- Carries a forearm support on the head section of a treatment table and slides sideways to set its distance.
- Datum: the head section's middle line. A fixed square tube with a 21 mm bore runs 190 mm to each side. An identical bar fills its other half.
- Travel: 80 mm outward. A slot in the front wall of the tube, 87.2 x 10 mm and centred 51 mm from the datum, is there to stop the bar both ways.
- Clamp: an M8 hand knob, 105 mm from the datum, presses on the bar from below.
- At the outer end, a 20 mm square bar is fixed to its front side for good, centred at 203 mm when pushed in.
- Load: 200 N, up to 162 mm outside the tube and 280 mm in front of it.
- Handled daily and wiped with disinfectant; 600 a year.

The load both bends and twists the bar, so a square bar in a square tube suits it: the shape itself resists the twist. A 20 mm bar leaves 1 mm of play in the bore for chrome and weld distortion, and the knob takes it up.

I make it solid, in S235. Bending is greatest at the knob, which holds the bar up off the tube's lower wall: with the bar pulled out, the load is 247 mm from there, which makes 49 Nm, or 37 MPa. Twisting is 56 Nm, or about 34 MPa. A tube with 2 mm walls would hold too, but the solid bar is 1.7 times as stiff in bending, and patients feel that. It costs about 0.4 kg more.

A blind M4 thread, 12 mm deep and 11 mm from the datum, takes a stop screw. Its 7 mm head runs in the slot and gives the 80 mm of travel.

The bar is 210 mm long and starts 3 mm from the middle, so the two never touch. Pulled right out, it still reaches 22 mm past the knob. It is sawn from bright bar, tapped, and chromed after welding.

The model, in FreeCAD:

```python
"""Width bar, pushed in. X runs outward from the head section's middle line; +Z is the front side."""

import FreeCAD as App
import Part
from FreeCAD import Vector

BAR_TUBE = (20, 20, 2, 2.5)
WIDTH_BAR = (20, 20, 0, 1)
BAR_Y = 203
WIDTH_FROM = 3
WIDTH_STOP_Y = 11
WIDTH_THREAD = 12

w, h, _, r = WIDTH_BAR
length = BAR_Y + BAR_TUBE[0] / 2 - WIDTH_FROM

bar = Part.makeBox(length, w, h, Vector(WIDTH_FROM, -w / 2, -h / 2))
bar = bar.makeFillet(r, [e for e in bar.Edges if e.BoundBox.XLength > length / 2])

top = Vector(WIDTH_STOP_Y, 0, h / 2)
down = Vector(0, 0, -1)
bar = bar.cut(Part.makeCylinder(4 / 2, WIDTH_THREAD, top, down))  # M4
result = bar.cut(Part.makeCylinder(3.3 / 2, WIDTH_THREAD + 3, top, down))

Part.show(result)
```
